The left wall of a cooking machine's wash basin is hollow, with a water hose inside. Please design its wet-side face, which is upright and plane.

Coordinates are distance from the machine's front, then height, in mm. The basin is 1.52 mm sheet and ends against our face. Its wet side runs (36.5, 700), (36.5, 560), (465, 560), (490, 603), (699, 745). A splash wall stands at its rear end, at 700, and ends against our face too. The wall's capping strip shows its outer side along (35, 700), (250, 700), (250, 825), and our part covers the strip's edge. At the rear a folded sheet offers a ledge at height 717.2 and an upright at 758.8, with a 1.6 mm inside radius between them. A housing sits on top at 825.

All these joints must hold water. Pans knock against the face, and it is sprayed every evening.

Everything round this face is already folded, so the liner can stay a single flat blank: 1.21 mm 304, laser-cut, welded in and polished. A seam in the middle would only be one more place to leak and to grind.

The front and top edges follow the capping strip exactly, from (35, 700) round to (250, 825), so the weld there can be ground flush. Only in the inner corner at (250, 700) does the strip's fold, with its 1.6 mm inside radius, show 0.7 mm past the blank's sharp notch; the weld has to cover it. Under the basin I don't cut to the line. The lower edge runs 5.5 mm below the basin's flat underside, and 2 to 7 mm below the sloping parts. The basin's edge therefore meets solid sheet there, even when a fold comes out a little off, and the welder has a corner to fill instead of two edges to match. At the front there is nothing to spare: the blank ends at 35, flush with the outer side of the basin's upright, so the two must be clamped in line before they are welded.

At the rear the blank stands on the ledge and against the upright. Its corner is rounded to 2 mm, which clears the 1.6 mm bend radius and leaves an opening of less than 0.2 mm. Cut off straight by 2.8 mm, it would clear the bend too, but leave 1.3 mm to fill. The corner lies behind the splash wall, out of the spray, but this joint must hold water too, so the weld runs round it without a break.

The part in build123d (millimetres):

```python
"""Wall liner. The inner face of the hollow left wall."""

import math
from build123d import *

SKIN = 1.21
LIP_Z = 700
LIP_W = 35
WALL_W, WALL_STEP_Y = 50, 250
BACK_STEPS = ((535, 485), (670, 716))  # y of each recess in the back, and its top
BACK_Y = 760
BASIN_FOLDS = ((465, 560), (490, 603), (699.1, 745))
HOUSING_Z = 825
REAR_CORNER_R = 2  # follows the 1.6 inside radius of the back's fold, so that the weld can close the joint


def outline(points):
    """A closed outline through points (u, v), or (u, v, r) for a rounded corner."""
    spots, ends = [Vector(p[0], p[1]) for p in points], []
    for k, p in enumerate(points):
        at, r = spots[k], p[2] if len(p) > 2 else 0
        back, ahead = (spots[k - 1] - at).normalized(), (spots[(k + 1) % len(spots)] - at).normalized()
        half = math.radians(back.get_angle(ahead)) / 2
        reach = r / math.tan(half)
        ends.append((at + back * reach, at + (back + ahead).normalized() * (r / math.sin(half) - r) if r else None, at + ahead * reach))
    with BuildSketch() as sketch:
        with BuildLine():
            for k, (start, middle, end) in enumerate(ends):
                if (start - ends[k - 1][2]).length > 1e-6:
                    Line(ends[k - 1][2], start)
                if middle:
                    ThreePointArc(start, middle, end)
        make_face()
    return sketch.sketch


def pad(axis, a, b, sketch, mode=Mode.ADD):
    low, high = sorted((a, b))
    plane = {"x": Plane.YZ.offset(low), "y": Plane.XZ.offset(-high), "z": Plane.XY.offset(low)}[axis]
    extrude(plane * sketch, high - low, dir=plane.z_dir, mode=mode)


(high_y, high_z), under = BACK_STEPS[1], [(y + 5, z - 7) for y, z in BASIN_FOLDS[:2]]
with BuildPart() as part:
    pad("x", WALL_W - SKIN, WALL_W, outline([(LIP_W, under[0][1]), *under, (high_y - 5, high_z + SKIN), (BACK_Y - SKIN, high_z + SKIN, REAR_CORNER_R),
                                             (BACK_Y - SKIN, HOUSING_Z), (WALL_STEP_Y, HOUSING_Z), (WALL_STEP_Y, LIP_Z), (LIP_W, LIP_Z)]))

result = part.part
```
